This part carries up to 1,147 N m from a joint's reducer to the next link of a robot arm, and must keep dirt out of the joint and grease in. Measured outward from the reducer's output face (155 mm across, twelve M8 threads on a 140 mm circle, two 6 mm dowel holes on the same circle midway between threads, pilot bore 114.4 mm), the fixed neck around it has a 166.2 mm bore from 1 to 32 mm, and narrows to 158 mm inside that; the next link's socket, 150 mm in bore and 15.5 mm deep, starts at 33 mm and has 24 radial M6 screws 8 mm inside its mouth, 5° either side of every 30° from a dowel, and a slot in line with one dowel for a 4 mm clocking pin. On the axis it holds a 25 mm cable tube between 9 and 19 mm and a 45 × 4 mm lip seal between 2.5 and 6.5 mm. The motor's shaft turns in that seal on a 35 mm track, which ends at 8 mm; from 1 mm inward the shaft is 42 mm across, with a 47 mm circlip just inside the reducer's face. 400 are needed a year.

Everything here is round and concentric, so it is turned from 6061-T6 and then drilled. Twelve M8 × 30 screws clamp it to the reducer. At 20 kN each and a friction of 0.15 they hold 12 × 20,000 × 0.15 × 0.07 = 2,520 N m, twice the peak, so the dowels only clock it.

The screw heads sink 34 mm from the outer end, which leaves 14 mm under each head and 16 mm of thread in the reducer. Their counterbores break out through the side of the 149.94 mm spigot. The M6 threads sit in the lands between them, and start 6 mm deep so that the screws can stretch.

An O-ring of 3 mm cord runs in a groove 161 mm across. The gap to the neck is 2.6 mm, a squeeze of 13 %. Beside the groove the body is 165.4 mm, so it clears the neck by 0.4 mm all round.

CAD program (CadQuery, mm):

```python
"""Output flange L. The reducer's output face is at z = -59, and outward is -z; the clocking pin is toward +x."""

import cadquery as cq

seam = -92  # z of the output flange's shoulder
neck_bore = 166.2
step = -60  # z where the neck's bore ends
spigot = 150  # the output flange enters the next port on this diameter
spigot_l = 15
spigot_bore = 114
band = 16  # width of the flat ring over a seam's screws
seam_m = 6  # radial screws of a seam: thread, angle either side of each land between the circular spline's screws
seam_fan = 5
cord = 3  # O-ring in the neck
seat = -40
spline = 155
spline_h = 19
spline_pcd = 140
spline_screws = (12, 8, 30)  # number, thread, length
wave = 114
tube_bearing = (6705, 25, 32, 4)  # number, bore, outside, width
nose = 42  # both ends of the rotor shaft
nose_seal = (35, 45)  # lip seal between rotor shaft and output flange: track and outside
dowel = (6, 16)  # diamond pins, diameter and length

WEB = 19
NOSE_ROOM = 2
CIRCLIP_LAND = 4
SEAL_TRACK = 7
SEAM_RELIEF = 6  # a seam's threads begin so deep in the spigot, which gives the screws length to stretch
SEAM_PIN = (4, 10)
PIN_AT = 3.5
PIN_PROUD = 2
SLIP = 0.04
EASY = 0.06
PIN_ROOM = 0.2  # at each end of a locating pin, which its blind holes keep in
CLEARANCE = {6: 6.6, 8: 9}
HEAD = {8: 13}

start = seam - spigot_l
end = seam + 1  # the neck's end
face = seat - spline_h  # the circular spline's face
web = face - WEB
shaft_end = face + 3 - CIRCLIP_LAND - SEAL_TRACK


def steps(z, *rows, inside=False, edge=0.5):
    """One side of a turned outline as (radius, z), from z through rows of (diameter, end). Outer corners are chamfered."""
    way, line = -1 if inside else 1, []
    for d, top in rows:
        line += [(d / 2, z), (d / 2, top)]
        z = top
    line = [(line[0][0] - way * 9, line[0][1]), *line, (line[-1][0] - way * 9, z)]
    points = [cq.Vector(r, h, 0) for r, h in line]
    out = []
    for a, b, c in zip(points, points[1:], points[2:]):
        u, v = (b - a).normalized(), (c - b).normalized()
        cut = min(edge, 0.45 * (b - a).Length, 0.45 * (c - b).Length)
        out += [b - u * cut, b + v * cut] if way * u.cross(v).z > 0.95 else [b]
    return [(round(p.x, 4), round(p.y, 4)) for p in out]


def seam_angles():
    """They lie between the screws of the circular spline, and leave 0 degrees to the pin."""
    lands = spline_screws[0]
    return [k * 360 / lands + a for k in range(lands) for a in (-seam_fan, seam_fan)]


# Root diameter, lower side and width of the O-ring's groove
root, low, width = round(neck_bore - 1.75 * cord), end + 4, 1.4 * cord

outside = steps(
    start,
    (spigot - EASY, seam),
    (neck_bore - 0.8, low),
    (root, low + width),
    (neck_bore - 0.8, step - 2),
    (spline, face),
    (wave + 0.4 - SLIP, face + 2),
    edge=0.4,
)

# The cable tube is pressed in up to its shoulder; over that are room for the rotor shaft's end,
# the lip seal's seat, and room for the circlip.
track, seal_outside = nose_seal
inside = steps(
    start,
    (spigot_bore, web),
    (tube_bearing[1], shaft_end - 1),
    (track + 3, shaft_end + 1.5),
    (seal_outside, face - NOSE_ROOM),
    (nose + 12, face + 2),
    inside=True,
)

flange = (
    cq.Workplane("XZ")
    .polyline(outside + inside[::-1])
    .close()
    .revolve(360, (0, 0, 0), (0, 1, 0))
)

# Screws of the circular spline, counterbored from the spigot's end
n, m, length = spline_screws
flange = (
    flange.copyWorkplane(cq.Workplane("YX", origin=(0, 0, start)))
    .polarArray(spline_pcd / 2, 180 / n, 360, n)
    .cboreHole(CLEARANCE[m], HEAD[m] + 0.5, face - start - (length - 2 * m))
)

# The pilot centres the reducer, and the pins, relieved toward it, only clock it.
r, depth = dowel[0] / 2, dowel[1] / 2 + PIN_ROOM
gear_dowel = (
    cq.Workplane("XZ", origin=(spline_pcd / 2, 0, face))
    .polyline([(0, 0.5), (r, 0.5), (r, -depth), (0, -depth - 0.6 * r)])
    .close()
    .revolve(360, (0, 0, 0), (0, 1, 0))
)
flange = flange.cut(gear_dowel).cut(gear_dowel.rotate((0, 0, 0), (0, 0, 1), 180))

# Relieved threads for the seam's screws, and the seat of its pin
seam_hole = (
    cq.Workplane("YZ", origin=(spigot_bore / 2 - 0.8, 0, seam - band / 2))
    .circle(seam_m / 2)
    .extrude((spigot - spigot_bore) / 2 + 1.3)
    .union(
        cq.Workplane("YZ", origin=(spigot / 2 - SEAM_RELIEF, 0, seam - band / 2))
        .circle(CLEARANCE[seam_m] / 2)
        .extrude(SEAM_RELIEF + 0.5)
    )
)
for angle in seam_angles():
    flange = flange.cut(seam_hole.rotate((0, 0, 0), (0, 0, 1), angle))

r, depth = SEAM_PIN[0] / 2, SEAM_PIN[1] - PIN_PROUD + 1
seam_pin = (
    cq.Workplane("XZ", origin=(spigot / 2, 0, seam - PIN_AT))
    .polyline([(0.5, 0), (0.5, r), (-depth, r), (-depth - 0.6 * r, 0)])
    .close()
    .revolve(360, (0, 0, 0), (1, 0, 0))
)
flange = flange.cut(seam_pin)

result = flange
```
